Twenty thousand a year of a small screw that drives a wire clamp. It turns in place while a tapped cage climbs it.

Heights are from the flat bar on which its tip stands. The cage is tapped M2 x 0.4 over 1.8 mm and moves anywhere between heights 0.05 and 3.65. A plastic shelf at height 4.25, with a slot 2.2 wide for the shank, must catch the screw when the driver pushes. The space above the shelf is 3.0 wide and ends at a roof at 5.35, with a 2.6 hole for the driver. The screw must never come out through that hole.

The driver blade is 0.4 x 2.5. Tightening torque is 0.2 N m, about 500 N of thrust on the tip. The terminal sits in indoor air and may be remade several times.

The shank is 4.3 mm long, so with its tip on the bar the head hovers 0.05 mm above the shelf. Clamping force therefore goes into the bar, and the shelf catches the driver's push once the bar has given by that 0.05 mm.

The head is 2.9 mm across, too big for the 2.6 mm hole, and 0.9 mm high, which leaves 0.15 mm under the roof. Its slot is 0.45 mm wide for the 0.4 mm blade and 0.5 mm deep.

At the thread's core, about 1.51 mm across, 500 N gives 500 / 1.79 = 280 MPa. The 0.2 N m also twists the core, with 16 x 200 / (pi x 1.51^3) = 296 MPa of shear. Taken together at their full values, they come to sqrt(280^2 + 3 x 296^2) = 584 MPa. I use 23MnB4 bolt steel, hardened to 36 HRC, so that tip and slot survive repeated use. At that hardness it yields above 900 MPa, so the core holds too. Cold heading and thread rolling suit the quantity and waste little metal. Tin protects it. A 0.25 mm chamfer at the tip starts it in the cage.

CAD program (CadQuery, mm):

```python
"""Clamp screw. z = 0 is the underside of the head, 4.3 above the bar; z points up to the driver."""

import cadquery as cq

THREAD_D = 2
SCREW_L = 4.3
HEAD_D = 2.9
HEAD_H = 0.9
HEAD_R = 0.1
SLOT_W = 0.45
SLOT_H = 0.5
POINT = 0.25

head = (
    cq.Workplane("XY")
    .circle(HEAD_D / 2)
    .extrude(HEAD_H)
    .faces(">Z")
    .edges()
    .fillet(HEAD_R)
)
thread = (
    cq.Workplane("XY")
    .circle(THREAD_D / 2)
    .extrude(-SCREW_L)
    .faces("<Z")
    .edges()
    .chamfer(POINT)
)
slot = (
    cq.Workplane("XY", origin=(0, 0, HEAD_H))
    .box(2 * HEAD_D, SLOT_W, 2 * SLOT_H)
)

result = head.union(thread).cut(slot)
```
